The plate heat exchanger in a water chiller is a stack of thin pressed plates between two covers, brazed in a furnace. This is the rear cover, which also carries the exchanger's mountings and its water inlet.

Datum: the stack's centre, seen from the rear; x to the right, y up.

- First plate: a flat floor of about 76 × 198 mm with 15 mm corners lies on the cover.
- Water ports at x +23, y ±84, 16 mm bore. The upper one takes the return fitting, whose round foot is 17.9 mm across and 1.9 mm long. The lower one must be shut.
- Refrigerant ports at x −23, y ±84, to be shut. A ring of 14 mm bore seals each against the cover.
- Two mounting studs at x 0, y ±38, with feet 5.9 mm across and 1.9 mm long. They carry the exchanger, about 2 kg.
- Pressure: refrigerant reaches 16 bar when the machine stands warm.
- Braze gaps: about 0.1 mm on the diameter.
- Media: water, 15% glycol, R407C.
- 3,000 a year.

This cover closes three of the four ports and holds three fittings. It is flat, so at 3,000 a year I laser-cut it from 2 mm stainless 316, which stands both the water and the brazing furnace.

The outline is 78 × 200 mm with 16.5 mm corners, about 1 mm beyond the plate's flat floor all round.

There are only three holes. The 18 mm one at the upper water port leaves 0.1 mm for braze round the return fitting's foot. Two of 6 mm do the same for the studs. The feet are 1.9 mm long, so in 2 mm sheet they end 0.1 mm short of the first plate and let the fittings' shoulders seat.

The other ports are shut by leaving the sheet whole. Refrigerant presses only on the 14 mm disc inside each ring: 0.75 × 1.6 × 7² / 2² = 15 MPa. The thickness is therefore set by the fittings, which need a hole deep enough to stand square in, and not by pressure.

The part in CadQuery (millimetres):

```python
"""Evaporator back.

Drawn from the plates' side: seen from the rear, x runs to the left, so the water ports lie at x -23 here.
z runs from the cover's rear face toward the plates.
"""

import cadquery as cq

BOTH = (1, -1)
EVAP_PORTS = (46, 168)
EVAP_STUDS = 76
PLATE_W = 79
PLATE_L = 201
PLATE_R = 16.5
COVER_T = 2
COVER_HOLE = 18
STUD_HOLE = 6

PLATE_PORTS = [(s * EVAP_PORTS[0] / 2, k * EVAP_PORTS[1] / 2) for s in BOTH for k in BOTH]  # gas high, gas low, water high, water low

result = (
    cq.Workplane("XY")
    .box(PLATE_W - 1, PLATE_L - 1, COVER_T, centered=(True, True, False))
    .edges("|Z")
    .fillet(PLATE_R)
    .faces(">Z")
    .workplane(origin=(0, 0, COVER_T))
    .pushPoints([PLATE_PORTS[2]])
    .hole(COVER_HOLE)
    .pushPoints([(0, s * EVAP_STUDS / 2) for s in BOTH])
    .hole(STUD_HOLE)
)
```
